- Holds a fast shaft beside its mitre gear in a robot's fork, and keeps the gear's grease from the belt outside.
- Datum: the point where the gears' axes cross; z runs outward along the shaft.
- Shaft: 15 mm journals at z = 33.5 to 38.5 and 42.5 to 47.5, each with a 15 × 24 × 5 mm ball bearing; a seal land between them, for a 15 × 21 × 3 mm lip seal.
- Fork: 50 mm bore, flat seat at z = 42, four M3 threads on 57 mm.
- In one of its two places the part must also centre the next arm section, which has a 64 mm bore beyond z = 42.
- Peak tooth force below 100 N; up to 5,100 rpm; the shaft warms and grows.
- 800 a year.

With less than 100 N on the teeth, accuracy matters more than strength. A separate turned holder lets both bearing seats be bored true to each other, which would be hard inside the fork. 6061 is light and turns fast.

Bearings and seal fill the length from z = 33.5 to 47.5, so the part is 14 mm long. Both seats are 24.02 mm. Between them the bore narrows to 21 mm: it takes the lip seal and forms a shoulder for each outer ring. The ring beside the gear is bonded and locates the shaft. The outer seat is 5.3 mm deep, so its ring can float 0.3 mm as the shaft warms.

Outside, a 49.96 mm pilot enters the fork's bore. The flange is 5.5 mm thick, with four 3.4 mm holes. It is turned to 63.96 mm, so that where an arm section follows, this same flange centres it.

CAD program (build123d, mm):

```python
"""Cartridge."""

import math
from collections import namedtuple
from build123d import *

LEAD_IN = 0.5
SLIP = 0.04  # a spigot is this much under its bore
TIGHT = 0.01  # a seat is this much under an outer ring that turns under its load
EASY, RING_FLOAT = 0.02, 0.3  # play of a bearing's other ring, which is bonded if it locates the shaft; its room along the shaft if it floats
FLAT_DEPTH, FLAT_W = 0.5, 6.35  # under the set screw of a bonded pulley
PITCH = {3: 0.5, 4: 0.7, 5: 0.8, 6: 1.0, 8: 1.25, 10: 1.5, 12: 1.75}
TAP_DRILL = {3: 2.5, 4: 3.3, 5: 4.2, 6: 5.0, 8: 6.8, 10: 8.5, 12: 10.2}
CLEAR = {3: 3.4, 4: 4.5, 5: 5.5, 6: 6.6, 8: 9.0, 10: 11.0, 16: 18.0}
BEARINGS = {"688": (8, 16, 5), "6802": (15, 24, 5), "6805": (25, 37, 7), "6004": (20, 42, 12), "6810": (50, 65, 7)}
FORK_SEAT = 42
CARTRIDGE_PILOT, CARTRIDGE_FLANGE, CARTRIDGE_PCD, CARTRIDGE_IN, CARTRIDGE_OUT = 50, 64, 57, 33.5, 47.5
SHAFT_SEAL = (15, 21, 3)
X, Y, Z = Vector(1, 0, 0), Vector(0, 1, 0), Vector(0, 0, 1)


def polar(r, angle, centre=(0, 0)):
    return centre[0] + r * math.cos(math.radians(angle)), centre[1] + r * math.sin(math.radians(angle))


def ring(pcd, count, first=0, centre=(0, 0)):
    return [polar(pcd / 2, first + 360 * k / count, centre) for k in range(count)]


def at_z(z, points=((0, 0),)):
    return [Vector(x, y, z) for x, y in points]


def facing(at, way, x_dir=None):
    """The place at a point whose z looks along way."""
    return Location(Plane(at, x_dir or (Y if abs(way.X) > 0.9 else X), way))


def outline(corners):
    """A face through corners (x, y) or (x, y, radius)."""
    face = Face(Wire.make_polygon([(c[0], c[1], 0) for c in corners]))
    for c in corners:
        if len(c) > 2:
            face = face.fillet_2d(c[2], [min(face.vertices(), key=lambda v: math.dist((v.X, v.Y), c[:2]))])
    return face if face.normal_at().Z > 0 else -face


def chamfered(profile):
    """A turned profile (diameter, z) or (diameter, z, chamfer) as corners (radius, z)."""
    points, corners = [Vector(p[0] / 2, p[1]) for p in profile], []
    for k, p in enumerate(points):
        ends = (points[k - 1], points[(k + 1) % len(points)])
        corners += [p + (q - p).normalized() * profile[k][2] for q in ends] if len(profile[k]) > 2 else [p]
    return [(p.X, p.Y) for p in corners]


def spun(corners, at=Vector(), way=Z, mode=Mode.ADD):
    """Adds the body of a half section (radius, height) about an axis."""
    revolve(facing(at, way) * (Plane.XZ * outline(corners)), Axis(at, way), mode=mode)


def turned(profile):
    spun(chamfered(profile))


def cut_flat(d, z):
    """Cuts a flat on the +x side of a shaft."""
    with Locations((d / 2 - FLAT_DEPTH, 0, z)):
        Box(d, d, FLAT_W, align=(Align.MIN, Align.CENTER, Align.CENTER), mode=Mode.SUBTRACT)


def seat_of(bearing):
    """The bore for a bearing's outer ring: tight for the 6004, whose outer ring turns under its load, easy for the others."""
    return BEARINGS[bearing][1] + (-TIGHT if bearing == "6004" else EASY)


Faced = namedtuple("Faced", "at way")  # the highest face, milled flat
Bored = namedtuple("Bored", "floor way d height fit", defaults=[False])  # round pocket or seat; a fit has a lead-in
Sunk = namedtuple("Sunk", "floor way d height")  # counterbore or spot face
Pocket = namedtuple("Pocket", "floor way height")  # floor: a face
Groove = namedtuple("Groove", "floor way inner outer height")  # seat of a V-ring
Drilled = namedtuple("Drilled", "mouth way d depth")  # through
Tapped = namedtuple("Tapped", "mouth way d depth through", defaults=[False])


def pilot_of(cut):
    """Diameter and depth of the hole that is drilled before tapping or reaming."""
    if isinstance(cut, Tapped):
        return TAP_DRILL[cut.d], cut.depth + (0 if cut.through else 2 * PITCH[cut.d])
    return round(cut.d, 1) - (0.2 if cut.d <= 13 else 0.5), cut.depth + (0 if cut.through else 1)


def machine(cuts):
    """Cuts the features from the part that is being built."""
    for cut in cuts:
        if isinstance(cut, Faced):
            continue
        if isinstance(cut, Pocket):
            extrude(cut.floor, cut.height, dir=cut.way, mode=Mode.SUBTRACT)
            continue
        r = cut[2] / 2
        if isinstance(cut, Groove):
            half = [(r, 0), (cut.outer / 2, 0), (cut.outer / 2, cut.height), (r, cut.height)]
        elif isinstance(cut, Bored) and cut.fit:
            half = [(0, 0), (r, 0), (r, cut.height - LEAD_IN), (r + LEAD_IN, cut.height), (0, cut.height)]
        elif isinstance(cut, (Bored, Sunk)):
            half = [(0, 0), (r, 0), (r, cut.height), (0, cut.height)]
        elif isinstance(cut, Drilled) or cut.through:
            half = [(0, 0), (r, 0), (r, -cut.depth), (0, -cut.depth)]
        else:
            d, depth = pilot_of(cut)
            half = [(0, 0), (r, 0), (r, -cut.depth), (d / 2, -cut.depth), (d / 2, -depth), (0, -depth - 0.18 * d)]
        tool = Solid.revolve(Plane.XZ * outline(half), 360, Axis.Z)
        with Locations(*[facing(p, cut.way) for p in cut[0]]):
            add(tool, mode=Mode.SUBTRACT)


CARTRIDGE_HOLES = ring(CARTRIDGE_PCD, 4, 45)
BEARING_W = BEARINGS["6802"][2]


def bearing_seats(start):
    """The bearing beside the gear locates the shaft, the outer one floats; between them lies the bore of the lip seal."""
    seat, seal, floor = seat_of("6802"), SHAFT_SEAL[1], CARTRIDGE_OUT - BEARING_W - RING_FLOAT
    return [(seat, CARTRIDGE_OUT, 0.3), (seat, floor), (seal, floor, 0.2), (seal, start + BEARING_W), (seat, start + BEARING_W), (seat, start, 0.3)]


CARTRIDGE_RIM = [(CARTRIDGE_PILOT - SLIP, CARTRIDGE_IN, LEAD_IN), (CARTRIDGE_PILOT - SLIP, FORK_SEAT), (CARTRIDGE_FLANGE - SLIP, FORK_SEAT), (CARTRIDGE_FLANGE - SLIP, CARTRIDGE_OUT, LEAD_IN)]
CARTRIDGE = [*CARTRIDGE_RIM, *bearing_seats(CARTRIDGE_IN)]
CARTRIDGE_CUTS = [Drilled(at_z(CARTRIDGE_OUT, CARTRIDGE_HOLES), Z, CLEAR[3], CARTRIDGE_OUT - FORK_SEAT)]
profile = CARTRIDGE
cuts = CARTRIDGE_CUTS
flats = ()

with BuildPart() as piece:
    turned(profile)
    machine(cuts)
    for d, z in flats:
        cut_flat(d, z)

result = piece.part
```
